For a robot's wrist joints we need 200 housings a year that hold a strain wave gear and its output bearing on one axis. Depths count backward from the bearing's front face. The 66 mm outer ring of the bearing ends at 8 mm and rests on a 0.3 mm shim. The gear's fixed ring, 60 mm across and 5 mm thick, has its front at 15.7 mm. Behind it, in the same bore, sits a 1.5 mm plate with the motor's front bearing; eight M3 × 10 screws from behind, on a 54 mm circle, hold both. The flexible cup is 42.4 mm across and ends at 10.7 mm; its 27 mm boss reaches on to 8.2 mm and turns in a 32 × 2.5 mm shaft seal. A flange is clamped between a bearing cap at 19.5 mm and the motor frame at 22.5 mm, which has a 64 mm bore; up to fifteen M2.5 screws on a 74.4 mm circle and one 3 mm pin, 36.5 mm from the axis, pass through. In front, a potentiometer track turns at 7.8 mm depth, between 17.5 and 22.5 mm radius, and its wiper stands still. The output that carries the track reaches back to 10.3 mm between 23 and 27 mm radius, and to 6.3 mm between 13.5 and 17.5 mm. The outside may be 79.4 mm. Peak torque is 38 N m.

Gear, bearing and motor must share one axis, so their seats belong on one turned piece. I use 7075 because the M3 threads for the gear ring are only 4.9 mm long, and the screws engage just 10 - 5 - 1.5 = 3.5 mm of them. At 38 N m each of the eight screws has to hold 38 / (8 × 0.027) = 176 N by friction.

The rear bore takes the gear ring against a shoulder at 15.7 mm, and a 1.5 mm spigot round it pilots in the frame. The 3 mm flange is 79.2 mm across. The nose is turned to the bearing's own 66 mm, so the cap that slides over both brings them into line.

A lid closes the front of the gear's room, with the shaft seal in its middle, so grease stays off the potentiometer. The eight M3 threads run right through to the front, so their screws are set in thread lock, which seals them. The lid's face lies at 9 mm, 1.2 mm behind the track, and a shallow pocket in it holds the wiper. Further out, the front is stepped back to 10.8 mm to make room for the turning output.

The model, in CadQuery:

```python
"""Wrist gear housing. Seats the circular spline and shoulders the bearing; its lid and seal part the greased gear from the potentiometer."""

import math
import cadquery as cq


def around(count, first=0):
    return tuple((first + 360 * k / count) % 360 for k in range(count))


CENTRE_PLAY = 0.003
BOND = 0.03
LEAD_IN = 0.3
CLEAR = {2: 2.4, 2.5: 2.9, 3: 3.4, 4: 4.5, 5: 5.5, 6: 6.6}  # ISO 273 medium
PIN_D = 3

SPLINE_R = 30
SPLINE_Z = (-20.7, -15.7)
CUP_R = 21.2

# Circles of screws or pins: radius, diameter, angles
SPLINE_BOLTS = (27, 3, around(8, 22.5))
FLANGE_BOLTS = (37.2, 2.5, around(12, 255))
NECK_BOLTS = (FLANGE_BOLTS[0], 2.5, around(3, 90))
WRIST_PIN = (36.5, PIN_D, (0,))  # through all three

TOOTH_H = 0.7
WIPER_SIZE = (8, 4)
WIPER_SINK = 0.4
SHIM_T = 0.3  # peeled to suit each bearing ring, so that it is nipped by 0.02 when the screwed faces meet
WRIST_CROSS_R, WRIST_CROSS_Z, WRIST_LAND_R = (25, 33), (-8, 0), (27, 30.5)  # crossed roller bearing 50 x 66 x 8, and its shoulders
WRIST_SHOULDER_Z = WRIST_CROSS_Z[0] - SHIM_T
WRIST_R = 39.6
WRIST_PILOT_R = 32
WRIST_PILOT_H = 1.8
WRIST_FLANGE_Z, WRIST_CAP_Z = (-26.5, -22.5), (-19.5, -16.5)  # the flanges of frame and bearing cap; the gear housing's lies between them
WRIST_SEAL_R, WRIST_SEAL_Z = 16, (-10.2, -7.7)  # on the flexspline's boss
WRIST_LID = (17, -7.3), (22.7, -9), (WRIST_LAND_R[1], -10.8)  # the gear housing's front: outer radius and level of the seal's collar, the lid and the wall
WRIST_TRACK_R = (17.5, 22.5)
TRACK_LEAD_AT = 45


def drills(radius, d, angles, bottom, top):
    """Cylinders for a circle of holes between two levels."""
    places = [(radius * math.cos(math.radians(a)), radius * math.sin(math.radians(a))) for a in angles]
    return cq.Workplane("XY", origin=(0, 0, bottom)).pushPoints(places).circle(d / 2).extrude(top - bottom)


nose, rear, front, seat, pilot = WRIST_CROSS_R[1] - CENTRE_PLAY, WRIST_FLANGE_Z[1], WRIST_CAP_Z[0], SPLINE_Z[1], WRIST_PILOT_R - CENTRE_PLAY
(collar_r, collar), (lid_r, lid), (wall_r, wall) = WRIST_LID
seal_r, (roof, stop), room_r, foot = WRIST_SEAL_R, WRIST_SEAL_Z, CUP_R + 0.6, rear - WRIST_PILOT_H + 0.3

# The half section, from points (r, z)
housing = (
    cq.Workplane("XZ")
    .polyline([
        (SPLINE_R, foot + LEAD_IN), (SPLINE_R + LEAD_IN, foot),
        (pilot - LEAD_IN, foot), (pilot, foot + LEAD_IN),
        (pilot, rear), (WRIST_R, rear), (WRIST_R, front), (nose, front),
        (nose, WRIST_SHOULDER_Z - LEAD_IN), (nose - LEAD_IN, WRIST_SHOULDER_Z),
        (wall_r, WRIST_SHOULDER_Z), (wall_r, wall), (lid_r, wall), (lid_r, lid), (collar_r, lid), (collar_r, collar),
        (seal_r - 0.7, collar), (seal_r - 0.7, stop), (seal_r, stop),
        (seal_r, roof + LEAD_IN), (seal_r + LEAD_IN, roof),
        (room_r, roof), (room_r, roof - 2), (room_r + TOOTH_H, roof - 3), (room_r + TOOTH_H, seat), (SPLINE_R, seat),
    ])
    .close()
    .revolve(360, (0, 0, 0), (0, 1, 0))
)

# The wiper's pocket. At mid-travel it lies opposite the track's gap.
wiper_length, wiper_width = (size + 2 * BOND for size in WIPER_SIZE)
wiper = (
    cq.Workplane("XY", origin=(0, 0, lid - WIPER_SINK))
    .center(WRIST_TRACK_R[0] + 2.5, 0)
    .slot2D(wiper_length, wiper_width, 90)
    .extrude(WIPER_SINK)
    .rotate((0, 0, 0), (0, 0, 1), TRACK_LEAD_AT + 180)
)
housing = housing.cut(wiper)

housing = housing.cut(drills(*SPLINE_BOLTS, seat, wall))
for radius, d, angles in (FLANGE_BOLTS, NECK_BOLTS):
    housing = housing.cut(drills(radius, CLEAR[d], angles, rear, front))
housing = housing.cut(drills(*WRIST_PIN, rear, front))

result = housing
```
